Two live screws hold a terminal to a plastic base from behind, close to an earthed panel. Their heads must be insulated and kept from loosening. Datum: the floor of the well in which they lie; heights rise toward the panel (mm).

- Well: 12.6 × 28.6 at the floor, corners of radius 2, walls opening 0.6° a side, 7 deep.
- Heads: two, 16 apart on the long centre line. Each has a flange 11.8 × 1 and a button 8.5 wide, 2.75 high in all, with a 3 mm hexagon socket.
- At least 3 mm of solid insulation over each head.
- Nothing may stand above the well's rim or run over it.
- 600 V; −40 to 120 °C; no service access needed.
- 120,000 a year.

The heads nearly fill the well's width, with 0.4 mm at each side, so a loose cap would have little to hold it and would leave air paths. A liquid that sets in place fills the gaps and the sockets, and stops the screws from turning. I use epoxy, dispensed with the base lying on its face.

The fill is 6 mm deep. That covers the 2.75 mm heads by 3.25 mm and leaves 1 mm of rim, so a slightly generous shot does not run over. The volume is about 1.8 cm³: 12.6 × 28.6 × 6, less the two heads.

The well's shape forms the outline, so there is no tool for this piece. The bond to the walls and its life through the temperature range are still to be tested.

The part in build123d (millimetres):

```python
"""Screw seal."""

from build123d import *

DRAFT = 0.6
SEAT_T = 3
SEAL_W = 12.6
SEAL_H = 6
SEAL_R = 2
KEEL_X = 19
KEEL_H = 12
FIX_D = 5
FIX_PITCH = 0.8
FIX_L = 12
FIX_SPACING = 16
CLIP_X = 0.5
FLANGE_D, FLANGE_T, BUTTON_D, BUTTON_H, BUTTON_HEX, BUTTON_HEX_DEPTH = 11.8, 1, 8.5, 2.75, 3, 2  # fixing screw, ISO 7380-2 M5
SEAL_Z = -KEEL_H - SEAT_T
CLIP_AT, FIX_AT = [[(x, -FIX_SPACING / 2), (x, FIX_SPACING / 2)] for x in (CLIP_X, KEEL_X)]
ABOVE, BELOW = (Align.CENTER, Align.CENTER, Align.MIN), (Align.CENTER, Align.CENTER, Align.MAX)


def make_seal_well(depth):
    """The well in which the fixing screws' heads lie; its floor is at z = -15, and heights above it run toward -z, where the panel is."""
    with BuildPart() as well:
        with BuildSketch(Plane.XY.offset(SEAL_Z).reverse()):
            with Locations((KEEL_X, 0)):
                RectangleRounded(SEAL_W, FIX_SPACING + SEAL_W, SEAL_R)
        extrude(amount=depth, taper=-DRAFT)
    return well.part


def make_fixing_screw():
    with BuildPart() as screw:
        Cylinder(FLANGE_D / 2, FLANGE_T, align=ABOVE)
        Cylinder(BUTTON_D / 2, BUTTON_H, align=ABOVE)
        Cylinder(FIX_D / 2, FIX_L, align=BELOW)
        fillet(screw.edges().sort_by(Axis.Z)[-1], BUTTON_H / 2)
        chamfer(screw.edges().sort_by(Axis.Z)[0], 0.75 * FIX_PITCH)
        with BuildSketch(Plane.XY.offset(BUTTON_H)):
            RegularPolygon(BUTTON_HEX / 2, 6, major_radius=False)
        extrude(amount=-BUTTON_HEX_DEPTH, mode=Mode.SUBTRACT)
    return screw.part


with BuildPart() as seal:
    add(make_seal_well(SEAL_H))
    with Locations(*[Location((x, y, SEAL_Z), (180, 0, 0)) for x, y in FIX_AT]):
        add(make_fixing_screw(), mode=Mode.SUBTRACT)

result = seal.part
```
